Four of these touch the client's skin on a radio-frequency massage head: 600 a year. Each glides over gel, carries the current and is warmed from inside.

Datum is the head's front face. The electrode sits over an 8.4 mm hole in a plastic wall 6 mm thick, and covers an O-ring of 24 mm bore and 2 mm cord that lies in that face. Neighbours are 43 mm away, centre to centre, and must stay at least 8 mm apart from it. A wire terminal has to be connected behind the wall. The heater is a rod of 3.94 × 25 mm with a sensor at its tip, put in from behind and glued; the tip should be close to the skin. It gives 3 W and should bring the electrode from 22 to 40 °C in under five minutes.

The worst load is 60 N on one electrode. Disinfectant is used after every client.

Skin, gel and disinfectant point to 316 stainless. The shape is round, so I turn it in one piece, polish it and coat it black. The coat must be a thin PVD layer that conducts: paint or lacquer would block the current, and where it chipped, the current would crowd and could burn the skin.

The disc is 34 mm across, which covers the O-ring and leaves 9 mm to the next electrode. It is 11 mm high with a 7 mm radius round the edge, so it rides over skin without digging in.

An M8 stem, 18 mm long, passes the wall and leaves 12 mm behind it for nuts and the wire terminal. The stem is hollow: a 4 mm hole, 25 mm deep, takes the whole heater and ends 4 mm under the skin face, apart from the drill's point. About 1.2 mm of metal remains under the thread, enough for 60 N.

The piece weighs some 76 g. Warming it takes 0.076 × 500 × 18 = 684 J, or 3.8 minutes at 3 W before losses.

The model, in CadQuery:

```python
"""Electrode."""

import math
import cadquery as cq

DRILL_POINT = 140
POLE = 34
POLE_H = 11


def tan(a):
    return math.tan(math.radians(a))


STEM, STEM_LENGTH, HEATER, HEATER_TIP = 8, 18, 4, 7  # the hollow stem takes the heater up to 4 under the skin

pole = cq.Workplane("XY").circle(POLE / 2).extrude(POLE_H).faces(">Z").edges().fillet(7)
stem = cq.Workplane("XY").circle(STEM / 2).extrude(-STEM_LENGTH).faces("<Z").edges().chamfer(0.7)

heater = (
    cq.Workplane("XZ")
    .polyline([
        (0, -STEM_LENGTH),
        (HEATER / 2, -STEM_LENGTH),
        (HEATER / 2, HEATER_TIP),
        (0, HEATER_TIP + HEATER / 2 / tan(DRILL_POINT / 2)),
    ])
    .close()
    .revolve(360, (0, 0), (0, 1))
)

result = pole.union(stem).cut(heater)
```
